The sensor head of a driverless stacker stands on a sheet-metal column in front of the mast. This housing is the head's rear body and its joint to the column.

Heights are from the column's top edge; distances are forward from the front of the mast's cross tie.

- Column: 148 mm wide inside, powder coated. Its front wall's inner face is at 73 mm forward, and a lamp's plate crosses it up to 36 mm below its top. Two M5 screws per side enter 20 mm below its top, at 40 and 58 mm forward.
- Cross tie: its top is at +30 mm, directly behind the column.
- Roof plate: 141 mm wide, from +121 to +124 mm, reaching 26 mm behind the tie's front. It carries a small laser.
- Front part of the head: 141 mm wide, its rear edge at 82 mm forward.

The head and its sensors weigh a few kilograms. It must lift off for service. 400 a year.

The housing has to drop into the column, step over the tie and close the head's back. One U of 3 mm DC01 sheet does all three: laser cut, then bent twice.

It is 147 mm wide outside, which leaves 0.5 mm a side in the column for coating and fit. Inside it measures 141 mm, so roof and front part go between its legs and are welded there. The legs run 13 mm past the front part's rear edge for that overlap. Roof and front part are 141 mm wide too, and without limits they would have no play and jam if the U is bent narrow. So the housing's drawing asks for 141.0 to 141.4 mm inside, measured beside the back wall, and the designers of roof and front part are asked for 140.6 to 141.0 mm outside; that still leaves at least 0.3 mm a side in the column. Further forward the legs spring, and are clamped against roof and front part for welding.

Below, each leg narrows to a tongue 41 mm wide that reaches 32 mm into the column. Two 7 mm holes in each tongue locate M5 weld nuts, so the head is fixed from outside and lifts out when four screws are removed and its cables unplugged.

The back wall begins 4 mm above the tie. The sides rise 11 mm above the roof plate. Each leg also has two 4.5 mm holes above the column.

CAD program (OpenSCAD, mm):

```openscad
// Head housing. x across, front toward -y, z up from the floor: the column's top edge is at z = 1900, and the tie's front behind the column at y = -150.

$fn = 96;

TIE_Z = 1880;
TIE_H = 50;
COLUMN_X = 77;
COLUMN_TOP = 1900;
COLUMN_T = 3;
HEAD_SCREWS = [[-208, 1880], [-190, 1880]];
HEAD_HOLES = [[-192, 1928], [-160, 1928]];
SHEET_PLAY = 0.5;  // a side, between bent and coated pieces that slide into each other
HEAD_X = COLUMN_X - COLUMN_T - SHEET_PLAY;  // limits of the inside width, beside the back wall: 141.0 to 141.4
HEAD_REAR = -121;
HEAD_TOP = 2035;
PASS_M4 = 4.5;
WELD_HOLE_M5 = 7;
eps = 0.1;

// A rectangle from y = ends back to y = web, its rear corners rounded.
module rounded_rear(half, web, ends, r) {
    hull() {
        for (s = [-1, 1])
            translate([s * (half - r), web - r]) circle(r);
        translate([-half, ends]) square([2 * half, web - r - ends]);
    }
}

// A channel seen from above: its web at y = web, its legs reaching to y = ends.
module sheet_u(half, web, ends) {
    difference() {
        rounded_rear(half, web, ends, 2 * COLUMN_T);
        rounded_rear(half - COLUMN_T, web - COLUMN_T, ends - eps, COLUMN_T);
    }
}

// Holes at (y, z) through the legs of such a channel.
module across(points, d, half) {
    for (p = points)
        translate([0, p[0], p[1]])
            rotate([90, 0, 90])
                cylinder(d = d, h = 2 * (half + eps), center = true);
}

difference() {
    intersection() {
        translate([0, 0, 1868])
            linear_extrude(HEAD_TOP - 1868)
                sheet_u(HEAD_X, HEAD_REAR, -245);
        rotate([90, 0, 90])
            linear_extrude(2 * (HEAD_X + eps), center = true)
                polygon([
                    [-245, HEAD_TOP],
                    [-245, 1950],
                    [-219, COLUMN_TOP + 4],
                    [-219, 1868],
                    [-178, 1868],
                    [-178, COLUMN_TOP + 4],
                    [-153, COLUMN_TOP + 14],
                    [-153, TIE_Z + TIE_H + 4],
                    [HEAD_REAR, TIE_Z + TIE_H + 4],
                    [HEAD_REAR, HEAD_TOP]
                ]);
    }
    across(HEAD_SCREWS, WELD_HOLE_M5, HEAD_X);
    across(HEAD_HOLES, PASS_M4, HEAD_X);
}
```
